Rejected electronic parts, up to 20 g each, drop into a small open trough beside the feeders of a placement machine. We need the piece that closes the trough's front end.

The trough is a U of 1.5 mm stainless steel 304, 47 mm wide outside and 45 mm high, with square-cut ends. Take the underside of its floor as datum. It stands on two pins that reach 8 mm up through the floor, so the operator must lift the bin off them to empty it, with one hand and from the front. A fixed machine beam passes 190 mm above the datum.

The air is dry and the bin carries well under 1 kg. We build 400 a year.

This piece has two jobs: to close a 44 x 43.5 mm opening in an end that measures 47 x 45 mm outside, and to give the hand something to lift by. A flat plate does both. It is 47 mm wide, flush with the trough's sides, and 63 mm high, so 18 mm stands above the trough as a lip for the fingers. That is far below the beam at 190 mm.

I use the trough's own material, 1.5 mm stainless 304, so that the weld joins equal thicknesses of the same steel. The load is too small to ask for more. The plate is laser-cut with no bends or holes, and its corners are rounded to 2 mm because hands touch them. The laser leaves its edges sharp, and the fingers lift by the top one: before welding, the plate is deburred and its edges are broken by 0.3 mm all round on both faces, as paint doesn't blunt a burr. It is welded across the trough's end and then painted white.

The model, in build123d:

```python
"""Bin front. The underside of the trough's floor lies at z = 840, and the plate's outer face at y = 0."""

from build123d import *

SHEET = 1.5
LEDGE_PLATE_Z = (830, 840)
BIN_X = (-282, -235)
BIN_FRONT_H = 63
EDGE_BREAK = 0.3  # all round on both faces, before welding: the fingers lift by the top edge


def pads(w, h, r, points, plane, amount, mode=Mode.ADD):
    with BuildSketch(plane) as outline:
        with Locations(*points):
            RectangleRounded(w, h, r)
    extrude(outline.sketch, amount, dir=plane.z_dir, mode=mode)


high = BIN_FRONT_H

with BuildPart() as end:
    pads(BIN_X[1] - BIN_X[0], high, 2, [(sum(BIN_X) / 2, LEDGE_PLATE_Z[1] + high / 2)], Plane.XZ, -SHEET)
    outlines = end.edges().group_by(Axis.Y)
    chamfer([*outlines[0], *outlines[-1]], EDGE_BREAK)

result = end.part
```
